Four posts hang a battery rack under a drone's hub. Each stands between the hub's lower plate and the rack's floor, whose facing sides are 78 mm apart, and takes one M3 screw at each end, on its axis. The screws are 8 mm long and pass through 2 mm of plate.

The jacketed battery, 2 kg, slides in between the posts; its side runs 7 mm from a post's axis. At the rear pair a strap 2 mm thick passes through that gap and loops round the post, from 2 to 27 mm above the floor.

Size it for three times the battery's weight: 15 N of pull along each post, or 30 N from the strap on each rear one. All four should be the same. Expect snow and grit.

Three times 2 kg is only 59 N, so strength doesn't set the diameter; the strap and the screws do. The gap allows 7 − 2 = 5 mm of radius, and I use it all. A 10 mm round bar gives the strap a smooth, generous bend and gives each plate a broad seat, which helps to keep the rack square.

With 30 N from the strap, centred 14.5 mm above the floor, the bending moment is 30 × 14.5 × 63.5 / 78 = 354 N mm. On a 10 mm bar that is under 4 MPa.

The material is 6061-T6 bright bar, faced to 78 mm in the lathe. Each end is tapped M3, 8 mm deep, so the 6 mm of screw beyond the plate can't bottom. Edges get a 0.3 mm chamfer. The posts are anodised with their threads masked.

The model, in FreeCAD:

```python
"""Rack post."""

import FreeCAD as App
import Part
from FreeCAD import Vector

PITCH = {2.5: 0.45, 3: 0.5}
POST_D = 10
POST_L = 78
TAPPED_L = 8
UP, DOWN = Vector(0, 0, 1), Vector(0, 0, -1)


def bore(shape, at, way, d, depth):
    return shape.cut(Part.makeCylinder(d / 2, depth, at, way))


def tapped(shape, at, way, m, depth):
    """A blind thread, with its core hole three pitches deeper."""
    shape = bore(shape, at, way, m, depth)
    return bore(shape, at, way, m - PITCH[m], depth + 3 * PITCH[m])


post = Part.makeCylinder(POST_D / 2, POST_L)
post = post.makeChamfer(0.3, [e for e in post.Edges if isinstance(e.Curve, Part.Circle)])
post = tapped(post, Vector(0, 0, 0), UP, 3, TAPPED_L)
post = tapped(post, Vector(0, 0, POST_L), DOWN, 3, TAPPED_L)

result = post
Part.show(result)
```
